Operators who repair their own grippers want to tell one unit from the next. This part gives them a field to mark.
- Place: flat, anodised front face of the body, 32 mm wide, centred 34.3 mm above its base
- Neighbours on that face: two pivot pins with 3.5 mm countersinks, 13 mm either side of centre and 5.7 mm above the label's middle; they must stay free for a punch
- Adds no more than 0.5 mm to the body's thickness
- Meets grease, wiping and fingers
- Stays on without screws or holes
- 1,200 a year, supplied without print

Grease and wiping rule out paper, so this is polyester film with its own adhesive, 0.2 mm thick in all. A steel-rule die cuts it in one stroke, and such a die makes round ends as easily as square ones.

I make it 21 × 6 mm. It then stays about 3 mm clear of the countersinks of the pivot pins, and the pins can be driven out with the label in place. The ends are full half-circles of 3 mm radius: they have no corners for a cloth or a glove to lift. The middle stays blank, with enough height for a line of small characters.

The model, in CadQuery:

```python
"""Label."""

import cadquery as cq

LABEL_L = 21
LABEL_H = 6
LABEL_T = 0.2

result = cq.Workplane("XY").slot2D(LABEL_L, LABEL_H).extrude(LABEL_T)
```
